Operators scroll through menus on a hand terminal with one finger, and press to select. Design the wheel they touch.

Datum: the terminal's outer face, at the axis of a rotary encoder behind it. The encoder's knurled shaft is 6 mm thick and ends 0.4 mm below the face; the knurl is 5 mm long. The encoder's fixed collar ends 6.4 mm below the face. Pressing moves the shaft inward by 0.5 mm. The shaft comes through a 12 mm hole in the shell, which is 2.2 mm thick. Neighbouring keys keep clear of a 43 mm circle round the axis.

Expect finger pressure up to 10 N, also at the rim, and gloved hands. The wheel must not work loose from the shaft. Light grey, to match the terminal. We make 150 terminals a year.

At 150 a year a mould is out of proportion, so the wheel is printed from PA12 powder, dyed and sealed.

The disc is 38 mm across and 2.7 mm thick, leaving 2.5 mm to the keys. A dimple about 6.6 mm wide near the rim takes a fingertip for turning. The middle is raised by 0.4 mm inside a shallow ring groove.

A 10 mm hub passes the 12 mm hole and takes the whole 5 mm of knurl. Printing does not hold a press fit, so its bore is drilled to 5.9 mm in a jig and pressed onto the 6 mm knurl. The disc stands 1.2 mm off the shell and the hub 1 mm off the collar, both more than the 0.5 mm press.

The groove leaves 1.9 mm of thickness. There, 10 N at the rim gives 10 x 11.3 mm / 6 mm³ = 19 MPa on a 10 mm wide strip, which PA12 stands.

The part in OpenSCAD (millimetres):

```openscad
// Dial. Its drilled hub is pressed onto the knurl of the shaft; it stands clear of the shell by more than the push switch travels.

$fn = 180;

PCB = 1.6;
DIAL_D = 38;
DIAL_UNDER = 1.2;
DIAL_HUB_END = -5.4;
DIAL_BORE = 5.9;
DIAL_SHAFT_H = 12;
TERMINAL_BOARD_Z = -14;

DIAL_BORE_END = TERMINAL_BOARD_Z + PCB + DIAL_SHAFT_H + 1;

top = DIAL_UNDER + 2.7;
rim_chamfer = 1;
cap_chamfer = 0.4;

module turned_body() {
    rotate_extrude()
        polygon([
            [0, DIAL_BORE_END + 0.3 * DIAL_BORE],
            [DIAL_BORE / 2, DIAL_BORE_END],
            [DIAL_BORE / 2, DIAL_HUB_END],
            [10 / 2, DIAL_HUB_END],
            [10 / 2, DIAL_UNDER],
            [DIAL_D / 2, DIAL_UNDER],
            [DIAL_D / 2, top - rim_chamfer],
            [DIAL_D / 2 - rim_chamfer, top],
            [17.5 / 2, top],
            [17.5 / 2, top - 0.8],
            [15.5 / 2, top - 0.8],
            [15.5 / 2, top + 0.4 - cap_chamfer],
            [15.5 / 2 - cap_chamfer, top + 0.4],
            [0, top + 0.4]
        ]);
}

difference() {
    turned_body();
    translate([0, -13.5, top + 3.5])
        sphere(r = 4.8);
}
```
